- Holds a 12 mm cross shaft on two ball bearings (12 x 28 x 8) in a robot's wrist. Distances run outward from the crossing point of the shaft's mitre gears.
- Bearings: 33 to 41 mm and 56 to 64 mm. Their outer rings must slide in by hand.
- Host: an aluminium casting with a 44 mm bore that ends in a machined face at 45 mm. The fit must hold when warm.
- In one of its two places it is also the wrist's trunnion: a 50 x 65 x 7 bearing, at 54 to 61 mm, slides onto it and may carry about 700 N at rest. Just inside that bearing, at about 50 to 54 mm, a 50 x 58 x 4 lip seal runs on it, at up to 250 degrees a second.
- It goes in with its shaft fitted. The shaft's gear, 50 mm across, stands 1 mm beyond the outer end.
- Beyond 61 mm there is room for 57 mm across.
- 1,600 a year.

A separate steel sleeve lets shaft and bearings be assembled on the bench, and gives the trunnion bearing a hard seat that aluminium wouldn't.

The nose, from 33 to 45 mm, is 44.05 mm across. That 0.05 mm of interference keeps its grip as the aluminium grows. The body behind it is 49.99 mm, so it stops square on the machined face and slides through the 50 mm bearing.

At the outer end the 50 mm gear would hide a plain sleeve from the press. A collar 56 mm across and 2.5 mm thick stands out past the gear, and the ram pushes on that instead of on the shaft's bearings.

Inside, both seats are 28.02 mm, which still lets the outer rings slide after the nose has been squeezed. The 24 mm bore between them leaves a shoulder for each ring. Everything is round, so it is turned from C45 bar without hardening. The seal's lip rubs at only 0.11 m/s, which soft steel bears, but the body must be ground there without spiral marks, or grease will creep out along them.

The part in CadQuery (millimetres):

```python
"""Cartridge."""

import cadquery as cq

LEAD = 0.5  # lead-in chamfer
TIGHT = 0.01
PRESS = 0.02
HOT_PRESS = 0.05  # steel in warm aluminium

B6001_ACROSS, B6001_WIDTH = 28, 8
B6810_BORE = 50
SHIM = (12, 17, 1)  # DIN 988: bore, outside, thickness
HEAD_NEAR = 45
SMALL_MITRE_BACK = 32
MITRE_SEAT = SMALL_MITRE_BACK + SHIM[2]  # from the apex to the first bearing
CARTRIDGE_NOSE = 44
CARTRIDGE_END = 64
CARTRIDGE_COLLAR = (56, 2.5)
CARTRIDGE_SEAT = B6001_ACROSS + PRESS  # the outer rings slide in it, also when the nose is pressed in
CARTRIDGE_BORE = 24

nose = (CARTRIDGE_NOSE + HOT_PRESS) / 2
body = (B6810_BORE - TIGHT) / 2  # the shaft under an inner ring that is pushed on by hand
collar = CARTRIDGE_COLLAR[0] / 2
collar_near = CARTRIDGE_END - CARTRIDGE_COLLAR[1]
seat = CARTRIDGE_SEAT / 2
bore = CARTRIDGE_BORE / 2
bore_near = MITRE_SEAT + B6001_WIDTH
bore_far = CARTRIDGE_END - B6001_WIDTH

# Profile points (radius, z)
outside = [
    (nose - LEAD, MITRE_SEAT),
    (nose, MITRE_SEAT + LEAD),
    (nose, HEAD_NEAR),
    (body - LEAD, HEAD_NEAR),
    (body, HEAD_NEAR + LEAD),
    (body, collar_near),
    (collar - LEAD, collar_near),
    (collar, collar_near + LEAD),
    (collar, CARTRIDGE_END - LEAD),
    (collar - LEAD, CARTRIDGE_END),
]
inside = [
    (seat + LEAD, MITRE_SEAT),
    (seat, MITRE_SEAT + LEAD),
    (seat, bore_near),
    (bore + LEAD, bore_near),
    (bore, bore_near + LEAD),
    (bore, bore_far - LEAD),
    (bore + LEAD, bore_far),
    (seat, bore_far),
    (seat, CARTRIDGE_END - LEAD),
    (seat + LEAD, CARTRIDGE_END),
]

result = (
    cq.Workplane("XZ")
    .polyline(outside + inside[::-1])
    .close()
    .revolve(360, (0, 0, 0), (0, 1, 0))
)
```
